We need a double gear that works in both wheel drives and in the main brush drive of a robot vacuum: three per robot, 600,000 a year.

Heights are from the motor's mounting face. A nylon pinion with 13 teeth, module 0.7, 20° and profile shift +0.3 drives it at 22.05 mm centres, between 6.2 and 10.0. The reduction is 50:13. The gear in turn drives a nylon wheel with 50 teeth, shift −0.3, also at 22.05 mm, between 2.0 and 6.2. That wheel's hub, 7.4 mm across, continues up to 10.0.

It runs on a fixed 2 mm steel pin between thrust faces, 3.6 mm across, at 1.85 and 10.15. A stalled wheel puts 34 N on the output teeth. In the brush drive it turns at 2,800 rpm and drives a nylon wheel with 28 teeth at 14.35 mm centres. It is greased once, for life.

Both partners are nylon, so this gear is acetal, a pair that runs well with little grease. It is injection moulded in one piece, which keeps the two sets of teeth in line.

The ratio gives a wheel of 50 teeth and a pinion of 13. With so few teeth the pinion needs a profile shift of at least 0.24 to avoid undercut; it gets 0.3. The 34 N act on 4.2 mm of face: 34/(4.2 × 0.7) = 11.6 MPa, or about 33 MPa with a form factor of 0.35. That is roughly half of acetal's strength.

The wheel is 3.4 mm wide and starts at 6.6, so it passes 0.4 mm over the driven wheel. Its tip radius of 17.96 mm clears that wheel's hub by 0.4 mm. One face is recessed by 1.4 mm, which leaves a 2 mm web beside a 1.7 mm rim, so the wheel cools evenly and stays round. The 2.1 mm bore runs freely on the pin.

CAD program (build123d, mm):

```python
"""Second gear. Used in both wheel arms and in the brush drive."""

import math
from build123d import *

DRAFT = 0.6
WHEEL_STAGE_2 = (0.7, 13, 50)
SHIFT = 0.3
BACKLASH = 0.14
GEAR_PIN = 2
CASE_DEPTH, LAYER_A, LAYER_B = 12, (2.0, 6.2), (6.6, 10.0)  # across a gear case, from its motor face


def disc(d, at=(0, 0)):
    return Face(Wire.make_circle(d / 2, Plane((at[0], at[1], 0))))


def contour(*points):
    """A closed outline of lines; a pair of points stands for an arc through the first to the second."""
    edges, here = [], points[0]
    for step in (*points[1:], points[0]):
        if isinstance(step[0], tuple):
            edges.append(Edge.make_three_point_arc(here, *step))
        elif step != here:
            edges.append(Edge.make_line(here, step))
        here = step[1] if isinstance(step[0], tuple) else step
    face = Face(Wire(edges))
    return face if face.normal_at().Z > 0 else -face


def flat(shapes):
    return [face for shape in (shapes if isinstance(shapes, (list, tuple)) else [shapes]) for face in shape.faces()]


def teeth(module, count, shift):
    """Involute teeth at 20 degrees, with a tooth on +x."""
    angle, pitch = math.radians(20), module * count / 2
    base, root, tip = pitch * math.cos(angle), pitch - module * (1.25 - shift), pitch + module * (0.95 + shift)
    involute = lambda r: math.tan(math.acos(min(base / r, 1))) - math.acos(min(base / r, 1))
    half = lambda r: (math.pi / 2 + 2 * shift * math.tan(angle) - BACKLASH / 2) / count + involute(pitch) - involute(r)
    foot = base if base > root + 0.1 * module else root
    points = []
    for k in range(count):
        at = lambda r, side: (r * math.cos(k * math.tau / count + side * half(r)), r * math.sin(k * math.tau / count + side * half(r)))
        points += [at(root, -1), at(foot, -1), (at((foot + tip) / 2, -1), at(tip, -1)), at(tip, 1), (at((foot + tip) / 2, 1), at(foot, 1)), at(root, 1)]
    return contour(*points)


def pinion(stage):
    return teeth(stage[0], stage[1], SHIFT)


def gear(stage):
    return teeth(stage[0], stage[2], -SHIFT)


def prism(face, z0, z1, lean=None, on=Plane.XY):
    """An extrusion that narrows from z0 toward z1 by the draft; up to 3 mm deep it needs none."""
    lean = (DRAFT if abs(z1 - z0) > 3.001 else 0) if lean is None else lean
    solid = Solid.extrude(face.translate((0, 0, z0)), (0, 0, z1 - z0))
    if lean:
        walls = [wall for wall in solid.faces() if abs(wall.normal_at().Z) < 0.01]
        solid = solid.draft(walls, Plane((0, 0, z0), z_dir=(0, 0, z1 - z0)), lean)
    return solid.moved(on.location)


def pad(shapes, z0, z1, lean=None, on=Plane.XY, mode=Mode.ADD):
    add([prism(face, z0, z1, lean, on) for face in flat(shapes)], mode=mode)


def pocket(shapes, z0, z1, lean=None, on=Plane.XY):
    pad(shapes, z0, z1, lean, on, Mode.SUBTRACT)


def web(stage, hub, face, floor):
    """Thins a wheel between its hub and its rim."""
    pocket(disc(stage[0] * (stage[2] - 3.1) - 3.4) - disc(hub), face, floor)


with BuildPart() as part:
    pad(gear(WHEEL_STAGE_2), *LAYER_B, 0)
    pad(pinion(WHEEL_STAGE_2), LAYER_A[0], LAYER_B[0], 0)
    web(WHEEL_STAGE_2, 6, LAYER_B[1], LAYER_B[1] - 1.4)
    pocket(disc(GEAR_PIN + 0.1), 0, CASE_DEPTH, 0)

result = part.part
```
